Users clamp a tube in a solvent bottle's cap by turning this part with thumb and finger. It screws into a port and squeezes a soft ferrule round the tube. The datum is the port's top face; depths go down from it.

- Port: 1/4-28 UNF, threaded to 7.1 mm deep.
- Ferrule: nose tip at 4.6 mm, 4.1 mm across outside and 3.65 mm inside, widening at 11 degrees a side. Its 5.15 mm shoulder at 6.1 mm must not be touched.
- Close the nose by at least 0.1 mm a side within half a turn of first touch.
- Tube: 3.18 mm, fed in from above and guided into the ferrule.
- An identical fitting stands 13.2 mm away, and both must be turned by hand. Height above the datum: 23 mm at most.
- Torque 0.2 to 0.4 N m, without tools.
- Stays dry; wiped with alcohol; 4 to 40 °C.
- Yearly need: 20,000, at low cost.

The tip decides the material. Between its internal cone and the thread's root the wall is only about 0.4 mm at the mouth, and it is wedged outward at every tightening. Acetal is strong enough by estimate, to be tested at 0.4 N m, and it moulds cheaply.

The cone opens to 4.5 mm at 15 degrees a side, steeper than the ferrule, so it bears on the nose's tip first. Half a turn moves it 0.45 mm and closes the nose by 0.12 mm a side. The tip then lies 5.8 mm deep, 0.3 mm short of the ferrule's shoulder.

The bore tapers from 3.6 mm under the head's lead-in to 3.3 mm at the cone. That gives the core pin draft and aims the tube into the ferrule.

The head is 9.6 mm across and 10.2 mm high, with 36 flutes for grip, and leaves 3.6 mm to its neighbour. Two slides form the threaded shank. Four turns are drawn from just inside the port upward; the engaged thread is called out on the 6.35 mm shank.

The part in build123d (millimetres):

```python
"""Nut. Its origin is the middle of its tip, 5.35 mm below the port's top face at first touch; Z points up, out of the port."""

from math import radians, tan
from build123d import *

COLLAR_H = 29.2
TOP_WALL = 2.2
INSERT_PROUD = 2.5
END_PLAY = 0.15
FLANGE_H = 5
PORT_D, PORT_PITCH = 6.35, 0.907  # 1/4-28 UNF, flat bottom
PORT_DEPTH = 8.5
FERRULE_BASE = 2.4
FITTING_DRAFT = 0.5
NOSE_D = 4.1
NOSE_H = 1.5
HEAD_D, HEAD_H, HEAD_CHAMFER, HEAD_EDGE = 9.6, 10.2, 0.6, 0.4
FLUTES, FLUTE_DEPTH, FLUTE_ROOT, FLUTE_ANGLE = 36, 0.25, 0.15, 35
HEAD_DRAFT, FLUTE_DRAFT = 0.6, 1.1
SHANK_SHOWN, SHANK_PLAIN = 4.9, 1.6
THREAD_TURNS = 4  # of the 1/4-28 UNF thread, above the port; inside the port it runs on to the tip and is drawn plain
THREAD_DEPTH, THREAD_ROOT, THREAD_FLANK = 0.5, 0.2, 30
NUT_BORE, NUT_LEAD, TIP_CHAMFER = 3.3, 0.6, 0.5  # the bore narrows toward the seat and aims the tube at the ferrule
SEAT_D, SEAT_ANGLE = 4.5, 15  # steeper than the ferrule, so that it closes the nose first


def slope(degrees):
    return tan(radians(degrees))


CEILING = COLLAR_H - TOP_WALL
SEAL_Z = CEILING - END_PLAY - FLANGE_H
INSERT_H = COLLAR_H + INSERT_PROUD - SEAL_Z
FLOOR_Z = SEAL_Z + INSERT_H - PORT_DEPTH
FERRULE_H = FERRULE_BASE + NOSE_H
SEAT_DEPTH = (SEAT_D - NUT_BORE) / 2 / slope(SEAT_ANGLE)
NUT_Z = FLOOR_Z + FERRULE_H - (SEAT_D - NOSE_D) / 2 / slope(SEAT_ANGLE)
ENGAGED = SEAL_Z + INSERT_H - NUT_Z
SHANK_L = ENGAGED + SHANK_SHOWN
NUT_L = SHANK_L + HEAD_H


def head_r(z):
    """Radius over the ribs of a nut at height z."""
    return HEAD_D / 2 - (z - SHANK_L - HEAD_CHAMFER) * slope(HEAD_DRAFT)


shank_r, mouth_r = PORT_D / 2, NUT_BORE / 2 + (NUT_L - NUT_LEAD - SEAT_DEPTH) * slope(FITTING_DRAFT)
with BuildPart() as flute:
    for z in (SHANK_L, NUT_L):
        root = HEAD_D / 2 - FLUTE_DEPTH - (z - SHANK_L) * slope(FLUTE_DRAFT)
        mouth, flute_half = root + 2 * FLUTE_DEPTH, FLUTE_ROOT / 2 + 2 * FLUTE_DEPTH * slope(FLUTE_ANGLE)
        with BuildSketch(Plane.XY.offset(z)):
            Polygon((root, -FLUTE_ROOT / 2), (mouth, -flute_half), (mouth, flute_half), (root, FLUTE_ROOT / 2), align=None)
    loft()
with BuildPart() as turn:
    with BuildLine():
        Helix(PORT_PITCH, PORT_PITCH, shank_r)
    with BuildSketch(Plane.XZ), Locations((shank_r - THREAD_DEPTH, 0)):
        reach = THREAD_DEPTH + 0.05
        groove_half = THREAD_ROOT / 2 + reach * slope(THREAD_FLANK)
        Polygon((0, -THREAD_ROOT / 2), (reach, -groove_half), (reach, groove_half), (0, THREAD_ROOT / 2), align=None)
    sweep(is_frenet=True)
with BuildPart() as nut:
    # Shank and head, with the ferrule's seat below and a lead-in for the tube above
    with BuildSketch(Plane.XZ):
        Polygon((SEAT_D / 2, 0), (shank_r - TIP_CHAMFER, 0), (shank_r, TIP_CHAMFER), (shank_r, SHANK_L),
                (HEAD_D / 2 - HEAD_CHAMFER, SHANK_L), (HEAD_D / 2, SHANK_L + HEAD_CHAMFER),
                (head_r(NUT_L - HEAD_EDGE), NUT_L - HEAD_EDGE), (head_r(NUT_L) - HEAD_EDGE, NUT_L),
                (mouth_r + NUT_LEAD, NUT_L), (mouth_r, NUT_L - NUT_LEAD), (NUT_BORE / 2, SEAT_DEPTH), align=None)
    revolve(axis=Axis.Z)
    # Thread above the port
    with Locations(*[(0, 0, SHANK_L - SHANK_PLAIN - (k + 1) * PORT_PITCH) for k in range(THREAD_TURNS)]):
        add(turn.part, rotation=(0, 0, 90), mode=Mode.SUBTRACT)
    # Straight knurl
    with PolarLocations(0, FLUTES, start_angle=180 / FLUTES):
        add(flute.part, mode=Mode.SUBTRACT)

result = nut.part
```
